- Carries and turns a removable cloth ring under a glass-cleaning robot, and lets air be drawn up through itself.
- Datum: turning axis; glass at z = 0, robot's underside at z = 13.
- Shaft end: 8 mm round with four flats 6.2 across, z = 7.1 to 12.3, tapped M3 from below. A bush ends at z = 12.5.
- Cloth ring: floor top at z = 4.2, open inside radius 45 down to the cloth at z = 3; collar bore radius 49.75. Five spring hooks reach in 0.55 mm and should catch at z = 10.55. It has 24 driving teeth, radius 42.3 to 47, 1.7 thick, pointed upward at 38 degrees a side to z = 8.3. It is offered at any angle.
- Rubber seal: bore radius 42.2, foot out to 44 at z = 10.4, lip out to 48 against the underside.
- Loads: 29 N of suction, 2.1 N m at worst.
- Damp; 200,000 a year.

The suction load passes from the hub to the rim, and air must get through between them, so the wheel is an open web of twelve ribs tied by two rings. Each rib is about 2 mm thick and 7.2 mm deep. With 29 / 12 N at 40 mm it sees about 6 MPa. The worst torque weighs more: 2100 / 12 / 43.4 = 4 N sideways at the driving teeth, 37 mm from the hub, adds up to 35 MPa on 7.2 x 1.9² / 6 = 4.3 mm³. The sum of about 41 MPa still suits moulded glass-filled nylon, which bears about 100 MPa in the damp.

To accept the ring at any angle, the wheel has 48 gaps, twice the number of driving teeth. The walls between them run down to points, so no tooth can land on a flat. The gaps are 2 mm wide and leave 0.3 mm of play.

The rim's radius of 49.6 centres the collar, and its 0.6 mm top chamfer is where the hooks catch and ride off again. A ledge at z = 10.4 seats the seal. The hub has a square socket over a 1.5 mm web for the screw and ends 0.8 mm below the bush.

The model, in build123d:

```python
"""Wheel. Its crown's pointed teeth turn the ring's dogs into their gaps, at whatever angle the ring is offered.."""

import math
from build123d import *

RIB_DRAFT = 0.6
BEARING_BORE = 8
SHAFT_WHEEL_AF = 6.2
SHAFT_FOOT_Z = 7.1
SHAFT_SQUARE_Z = 12.3
JOURNAL_D = BEARING_BORE - 0.04
CLOTH_T = 3
RING_TOP_Z = CLOTH_T + 1.2
DOGS = 24
WHEEL_R, WHEEL_OPEN_R, WHEEL_TOP_Z, WHEEL_FOOT_Z, WHEEL_RIBS, WHEEL_RIB_T, WHEEL_HUB_R = 49.6, 41, 10.4, 3.2, 12, 2, 6
WHEEL_RIM_Z, WHEEL_RAMP = 11.3, 0.6  # the clips bear on this chamfer
WHEEL_WEB = 1.5  # under the centre screw
WHEEL_HUB_Z = 11.7  # the hub's end carries the gates, 0.8 under the bush
CROWN_TEETH, CROWN_R, CROWN_GAP, CROWN_EAVE_Z, POINT_ANGLE = 2 * DOGS, 44.5, 2, 5.8, 38  # the wheel's teeth, pointed from the eaves down
SEAL_BORE_R = 42.2


def prism(sketch, z0, z1, draft=0):
    """The sketch carried from z0 to z1, narrowing by the draft on its way."""
    faces = [f if f.normal_at().Z > 0 else -f for f in sketch.faces()]
    rise = (0, 0, abs(z1 - z0))
    solids = [Solid.extrude_taper(f, rise, draft) if draft else Solid.extrude(f, rise) for f in faces]
    return [Pos(0, 0, z0) * (s if z1 > z0 else s.mirror(Plane.XY)) for s in solids]


def posts(spots, z0, z1, d, draft=RIB_DRAFT):
    """Round bosses or core pins from their root at z0 to their tip at z1, d across at the tip."""
    plane, high = Plane((0, 0, z0), z_dir=(0, 0, z1 - z0)), abs(z1 - z0)
    if draft:
        one = Solid.make_cone(d / 2 + high * math.tan(math.radians(draft)), d / 2, high, plane)
    else:
        one = Solid.make_cylinder(d / 2, high, plane)
    return [Pos(x, y) * one for x, y in spots]


def outline(points, rounds=0):
    """A closed outline; rounds gives a radius for each corner."""
    with BuildSketch() as sketch:
        with BuildLine():
            if rounds:
                FilletPolyline(*points, radius=rounds, close=True)
            else:
                Polyline(*points, close=True)
        make_face()
    return sketch.sketch


def bar_plan(a, b, width):
    """A straight rib from a to b."""
    across = (Vector(b) - Vector(a)).normalized().cross(Vector(0, 0, width / 2))
    return outline([Vector(a) + across, Vector(b) + across, Vector(b) - across, Vector(a) - across])


def turned(points, rounds=0):
    """A body of revolution about z from its (radius, height) profile."""
    return Solid.revolve((Plane.XZ * outline(points, rounds)).face(), 360, Axis.Z)


def around(shapes, count, first=0):
    return [Rot(0, 0, first + 360 * k / count) * shape for k in range(count) for shape in shapes]


def square_plan(across, diameter):
    """Four flats on a round."""
    with BuildSketch() as plan:
        Circle(diameter / 2)
        Rectangle(across, across, mode=Mode.INTERSECT)
    return plan.sketch


def radial(points, r0, r1):
    """A (width, height) profile, mirrored about its middle and carried along +x from r0 to r1."""
    section = outline(points + [(-y, z) for y, z in points[::-1] if y])
    return Solid.extrude((Plane.YZ.offset(r0) * section).face(), (r1 - r0, 0, 0))


top, under, rim_in, spigot_z = WHEEL_TOP_Z, WHEEL_TOP_Z - 1.8, WHEEL_R - 2.1, WHEEL_HUB_Z
flare = (CROWN_EAVE_Z - WHEEL_FOOT_Z) * math.tan(math.radians(POINT_ANGLE))
with BuildPart() as crown:
    add(turned([(WHEEL_OPEN_R, under), (CROWN_R, under), (CROWN_R - 0.06, WHEEL_FOOT_Z), (WHEEL_OPEN_R + 0.06, WHEEL_FOOT_Z)]))
    gap = radial([(CROWN_GAP / 2, under), (CROWN_GAP / 2, CROWN_EAVE_Z), (CROWN_GAP / 2 + flare, WHEEL_FOOT_Z)], WHEEL_OPEN_R - 1, CROWN_R + 1)
    add(around([gap], CROWN_TEETH, 180 / CROWN_TEETH), mode=Mode.SUBTRACT)
with BuildPart() as wheel:
    add(turned([(WHEEL_OPEN_R, spigot_z), (SEAL_BORE_R - 0.3, spigot_z), (SEAL_BORE_R, spigot_z - 0.3), (SEAL_BORE_R, top), (rim_in + 0.3, top), (rim_in + 0.5, WHEEL_RIM_Z),
                (WHEEL_R - WHEEL_RAMP, WHEEL_RIM_Z), (WHEEL_R, WHEEL_RIM_Z - WHEEL_RAMP), (WHEEL_R - 0.06, RING_TOP_Z + 0.4), (WHEEL_R - 0.46, RING_TOP_Z), (rim_in + 0.06, RING_TOP_Z),
                (rim_in, under), (WHEEL_OPEN_R, under)]))
    add(crown.solids())
    add(around(prism(bar_plan((WHEEL_HUB_R - 1, 0), (WHEEL_OPEN_R + 0.8, 0), WHEEL_RIB_T), top, WHEEL_FOOT_Z, RIB_DRAFT), WHEEL_RIBS))
    for r in (15, 28):
        add(turned([(r - 0.8, top), (r + 0.8, top), (r + 0.7, WHEEL_FOOT_Z), (r - 0.7, WHEEL_FOOT_Z)]))
    head_z = SHAFT_FOOT_Z - WHEEL_WEB
    add(turned([(0, head_z), (3.3, head_z), (3.4, WHEEL_FOOT_Z), (WHEEL_HUB_R - 0.1, WHEEL_FOOT_Z), (WHEEL_HUB_R, top), (WHEEL_HUB_R - 0.3, WHEEL_HUB_Z), (0, WHEEL_HUB_Z)]))
    add(prism(square_plan(SHAFT_WHEEL_AF + 0.2, JOURNAL_D + 0.3), SHAFT_SQUARE_Z, SHAFT_FOOT_Z, RIB_DRAFT), mode=Mode.SUBTRACT)
    add(posts([(0, 0)], head_z, SHAFT_FOOT_Z, 3.3, 0), mode=Mode.SUBTRACT)

result = wheel.part
```
